- A moulded plastic shell is held to a metal deck by four tabs. This part lets a metal fastener hold each tab without crushing it over the years.
- Datum: the face of the deck, which is aluminium 6061-T6, with an M3 thread on the axis.
- The tab lies on the deck. It is PC-ABS, 2 mm thick and 9 mm wide, with a rounded end, and its hole is 4.8 mm at the narrow side.
- From above comes either an M3 standoff, 5.5 mm across flats, or an M3 button-head screw, 5.7 mm across the head.
- The fastener's pull is up to 0.8 kN.
- The shell must not lift off, but may grow and shrink with heat.
- Indoors, dry. 4,000 pieces a year.

Plastic under a steady clamping force creeps and the screw goes loose. The force therefore has to pass through metal, and this is a flanged bush that stands in the tab's hole.

Its sleeve seats on the deck, so that the tab is only trapped. A sleeve of 2 mm, just as long as the tab is thick, wouldn't do so surely: a moulded tab can come out 0.1 mm thicker, while the full pull squeezes the plastic under the head by only 800 N / 26 mm² / 2300 MPa × 2 mm = 0.03 mm, so the tab would carry it all and creep. The sleeve is therefore 2.15 ± 0.03 mm long. That leaves the thickest tab 2.12 − 2.1 = 0.02 mm free under the head, and one 0.1 mm too thin can rise by no more than 2.18 − 1.9 = 0.28 mm. At 4.5 mm diameter it has 0.3 mm play in the hole, which lets the shell move with heat. The bore of 3.2 mm clears the M3 thread. The 7.5 mm head overlaps the hole's edge by 1.35 mm all round and stays inside the tab's width; it is 1 mm thick.

The smallest bearing face is at the chamfered foot: 800 N / 5.8 mm² = 138 MPa, which free-cutting brass and the deck both stand. Brass also turns quickly from bar, complete in one chucking.

CAD program (FreeCAD, mm):

```python
"""Tab limiter."""

import FreeCAD as App
import Part
from FreeCAD import Vector

BREAK = 0.3  # twice the chamfer at the foot
LIMITER_L = 2.15  # of the sleeve, +/- 0.03: longer than the thickest tab, 2.1
LIMITER_D, LIMITER_BORE, LIMITER_HEAD_D, LIMITER_HEAD_T = 4.5, 3.2, 7.5, 1  # a bush in each tab takes the screw's force past the plastic

limiter = Part.makeCylinder(LIMITER_D / 2, LIMITER_L)
foot = [e for e in limiter.Edges if e.CenterOfMass.z < 0.01]
limiter = limiter.makeChamfer(BREAK / 2, foot)
head = Part.makeCylinder(LIMITER_HEAD_D / 2, LIMITER_HEAD_T, Vector(0, 0, LIMITER_L))
limiter = limiter.fuse(head)
bore = Part.makeCylinder(LIMITER_BORE / 2, LIMITER_L + LIMITER_HEAD_T + 2, Vector(0, 0, -1))
limiter = limiter.cut(bore).removeSplitter()

result = limiter
Part.show(result)
```
